A gas spring holds each folding brush arm of a sweeper against its stop, and both ends of the spring need an anchor on the steel arms. There are two springs per machine, so 800 anchors a year.

The spring's eye is 12 mm thick and 22 mm across. It turns on a 12 mm shoulder screw whose M10 thread is 16 mm long. The eye's centre must stand 20 mm off the flat face of the arm, with the screw upright and parallel to that face. The spring pushes with 700 N, somewhat more when compressed; take 1,000 N in any level direction. The arm folds through 35° each time it hits something. There is free space above and below, except on the folding arm: there a 5 mm steel plate lies 13 mm below the eye's underside and stands 6 mm out from the arm's face. It all gets wet.

The screw needs a firm thread, so I use 10 mm S235 plate: one full diameter of M10, with the last 6 mm of the screw standing free below. The plate is welded on edge to the arm, and the eye turns on its flat upper face. On the folding arm only 3 mm is left beneath it, too little for a torch, so there the weld runs along the top and down both ends. With a 3 mm throat, 1,000 N straight at the arm loads that weld at about 40 MPa. The screw's end passes the lower plate's edge with 9 mm to spare.

Its root is 36 mm wide. A 1,000 N side load at 20 mm gives 20 N m, only about 9 MPa. Pushed straight at the arm, the eye's middle is 11 mm above the plate's and bends it at 18 MPa. At that height the side load also twists the root, at about 11 MPa in shear. So the thread sets the thickness and the load does not. The plate narrows to 28 mm and ends 14 mm beyond the hole, with 13 mm corner radii. That leaves 9 mm of steel round the thread.

The eye's rim stays 9 mm clear of the arm as it swings. The outline and pilot hole are laser-cut, and tapping is the only other work before welding.

The model, in CadQuery:

```python
"""Spring lug."""

import cadquery as cq

LEVER_T = 10
SPRING_LUG = 20

length = SPRING_LUG

plate = (
    cq.Workplane("XY")
    .polyline([(-18, 0), (18, 0), (14, length + 14), (-14, length + 14)])
    .close()
    .extrude(LEVER_T)
    .edges("|Z")
    .edges(">Y")
    .fillet(13)
    .faces(">Z")
    .workplane(origin=(0, length, 0))
    .hole(10)
)

result = plate
```
